The upper end of an abrasive belt, where it runs at 27 m/s over a motor pulley, needs a wall around it that joins a back sheet to a hinged door. Measured from the pulley's axis and the belt's mid-plane, pulley and belt are 182 mm across, the back sheet's front lies 93 mm behind and the door 48.5 mm in front; the wall carries two weld-on hinges on the right, 90 and 315 mm below the axis, two latches on the left, 5 and 340 mm below, and inside on the left a bracket for an M18 switch whose axis is 120 mm out and 320 below. The belt leaves downward, the door weighs about 2 kg, and 40 sets are built a year.

One strip of 2 mm DC01, laser-cut and rolled, makes the whole wall. It is an arch of 146 mm outer radius with two straight legs, open below for the belt. Its 141 mm width starts at the back sheet and leaves the door 0.5 mm of play.

The switch sets the radius. At its height the belt runs about 77 mm from the centre, and the wall's inner face is at 144. The M18 switch and its nuts fit between them with room to spare. Around the pulley the gap is 53 mm.

The legs run 364 mm down from the axis, so the lower latch still has metal under its whole base. Being flat, they also give hinges and latches a straight seat to weld to.

The model, in build123d:

```python
"""Guard band. The pulley's axis is z and y is up; z = 0 lies on the back sheet, 93 mm behind the belt's mid-plane, and z runs toward the door."""

from build123d import *

SHEET = 2
GUARD_R, GUARD_DROP, GUARD_FRONT, GUARD_BACK = 146, 364, -48, 95
CUT = Mode.SUBTRACT


def guard_outline(radius, drop=GUARD_DROP):
    with BuildSketch(mode=Mode.PRIVATE) as sketch:
        with BuildLine():
            ThreePointArc((radius, 0), (0, radius), (-radius, 0))
            Polyline((-radius, 0), (-radius, -drop), (radius, -drop), (radius, 0))
        make_face()
    return sketch.sketch


def rolled_band(radius, drop, width):
    with BuildPart() as piece:
        with BuildSketch():
            add(guard_outline(radius, drop))
            add(guard_outline(radius - SHEET, drop), mode=CUT)
        extrude(amount=width)
    return piece.part


GUARD_BAND = (GUARD_R, GUARD_DROP, GUARD_BACK - SHEET - GUARD_FRONT)

result = rolled_band(*GUARD_BAND)
```
